In a quadcopter this part presses four flat motor arms on to the plate below them and carries the electronics; 300 are needed a year. From the aircraft's middle, x aft, on the arms' top faces, M3 screws come up from below at (−31.8, ±7) and (27.2, ±7) and must find their thread here, others go down at (−41.0, ±23) and (36.4, ±23), and 2.5 mm locating pins stand up at (−34.4, ±11.5), (−38.4, ±18.5), (29.8, ±11.5) and (33.8, ±18.5). It also holds four M3 board screws on a 30.5 mm square centred at x = 2, two M3 canopy posts at (25, ±22.5) and two bars, 38 × 7 mm, that bring in 10 W at y = ±15.25, while a rotor's 25 N, 121 mm out from the centre line, pushes up with about 180 N at a rear outer screw.

The plate has to clamp, carry threads and take away heat. Heat rules out a plastic laminate, so it is 6061-T6 sheet, 2 mm thick, routed and anodised.

The 180 N acts right beside a screw, so the plate is hardly bent between supports and 2 mm will do. Two millimetres are too thin for a good M3 thread, so the four inner holes are 4.2 mm and take press nuts. The other screw holes are 3.2 mm.

The pins are located by the plate below. Here their holes are 2.6 mm, 0.1 over the pin, so that the plate drops over all eight at once.

The outline is about 89 × 58 mm. It spreads over the arm roots at both ends and narrows to 40 mm between them, where only the board screws and the two bars need metal. A 12 × 10 mm window lies in the middle. Outside corners are rounded by 4 mm.

The part in FreeCAD (millimetres):

```python
"""Clamp plate."""

import math
import FreeCAD as App
import Part
from FreeCAD import Vector

MOTOR_X, FRONT_Y, REAR_Y = 93, 113, 121
ARM_ANGLE = 60  # from the centre line
M3_CLEAR = 3.2
CLAMP_T = 2
ROOT_INNER_Y, ROOT_OUTER_Y = 7, 23  # two screws an arm
DOWEL_D = 2.5
DOWEL_FREE = 0.1
ROOT_DOWELS_Y = (11.5, 18.5)
CLAMP_HALF = [(-40, 11), (-47, 23), (-45, 28), (-30, 28), (-10, 20), (15, 20), (22, 28), (41, 29), (43, 22), (38, 8)]
CLAMP_WINDOW = (12, 10)
PRESS_NUT_HOLE = 4.2  # M3 press nuts
MID_POST = (25, 22.5)
STACK_X = 2
STACK_PITCH = 30.5
SLANT = math.tan(math.radians(ARM_ANGLE))


def both_sides(*points):
    return [(x, side * y) for x, y in points for side in (-1, 1)]


def on_arm(motor_y, y):
    """How far from the middle of the aircraft an arm's axis lies at y."""
    return MOTOR_X - (motor_y - y) / SLANT


INNER_SCREWS = both_sides((-on_arm(FRONT_Y, ROOT_INNER_Y), ROOT_INNER_Y), (on_arm(REAR_Y, ROOT_INNER_Y), ROOT_INNER_Y))
OUTER_SCREWS = both_sides((-on_arm(FRONT_Y, ROOT_OUTER_Y), ROOT_OUTER_Y), (on_arm(REAR_Y, ROOT_OUTER_Y), ROOT_OUTER_Y))
DOWELS = both_sides(*[(way * on_arm(motor_y, y), y) for way, motor_y in ((-1, FRONT_Y), (1, REAR_Y)) for y in ROOT_DOWELS_Y])
STACK_SCREWS = both_sides(*[(STACK_X + way * STACK_PITCH / 2, STACK_PITCH / 2) for way in (-1, 1)])


def round_corners(solid, radius):
    """Fillet the upright edges of a flat plate or block."""
    return solid.makeFillet(radius, [e for e in solid.Edges if e.BoundBox.ZLength > 1])


def symmetric(half):
    return [*half, *[(x, -y) for x, y in reversed(half)]]


def holes(points, diameter):
    return [Part.makeCylinder(diameter / 2, CLAMP_T + 2, Vector(x, y, -1)) for x, y in points]


corners = [Vector(x, y, 0) for x, y in symmetric(CLAMP_HALF)]
outline = Part.Face(Part.makePolygon(corners + corners[:1]))
plate = round_corners(outline.extrude(Vector(0, 0, CLAMP_T)), 4)

length, width = CLAMP_WINDOW
window = Part.makeBox(length, width, CLAMP_T + 2, Vector(STACK_X - length / 2, -width / 2, -1))

result = plate.cut([
    round_corners(window, 3),
    *holes(INNER_SCREWS, PRESS_NUT_HOLE),
    *holes([*OUTER_SCREWS, *STACK_SCREWS, *both_sides(MID_POST)], M3_CLEAR),
    *holes(DOWELS, DOWEL_D + DOWEL_FREE),
])
Part.show(result)
```
